A 20 mm chromed tube slides up and down inside a fixed steel liner of 29 mm bore, in a height-adjustable stand. Its lower end needs a guide that also ends the travel both ways: on a flat floor below, and above under a flat shoulder that spans from 20.2 mm diameter out to the liner. Two 4 mm dowels stand out of the tube on one diameter, 7 mm above its end, as far as a radius of 13.6 mm. At the top of the travel the guide takes about 900 N sideways, and 180 N along the tube when someone lifts the stand by its head. It is moved by hand, a few times a day, in grease. Yearly need: 300.

Chromed tube and steel liner must not touch, so the guide is a ring of acetal, which slides well on greased steel. It is turned and bored in one chucking, so that inside and outside run true.

The outside is 28.8 mm, 0.2 mm under the liner's bore. The inside is 20.1 mm, to slip over the tube. With a length of 14 mm and 1 mm chamfers, about 28.8 x 12 mm bears on the liner: 900 N gives 2.6 MPa, which is light for acetal.

A 4 mm cross hole at mid-length, 7 mm up, takes both dowels. They end 0.8 mm below the ring's surface and cannot score the liner. Lifting the stand presses them on 2 x 3.5 x 4 mm of plastic, about 6 MPa. The flat ends land on the floor and under the shoulder, so no separate stop is needed. The chamfers keep the edges from scraping off the grease.

The model, in CadQuery:

```python
"""Column stop. The lower guide: it runs greased in the liner, and lands on the floor and under the shoulder"""

import cadquery as cq

LINER_D = 32
LINER_WALL = 1.5
INNER_D = 20
GUIDE_H = 14
GUIDE_PIN = (4, 6)


def ring(outer, inner, length, edge=0):
    body = cq.Workplane("XY").circle(outer / 2).extrude(length)
    if edge:
        body = body.edges("%CIRCLE").chamfer(edge)
    return body.faces(">Z").workplane().hole(inner)


part = ring(LINER_D - 2 * LINER_WALL - 0.2, INNER_D + 0.1, GUIDE_H, 1)
pin_hole = (
    cq.Workplane("YZ", origin=(-LINER_D / 2, 0, GUIDE_H / 2))
    .circle(GUIDE_PIN[0] / 2)
    .extrude(LINER_D)
)

result = part.cut(pin_hole)
```
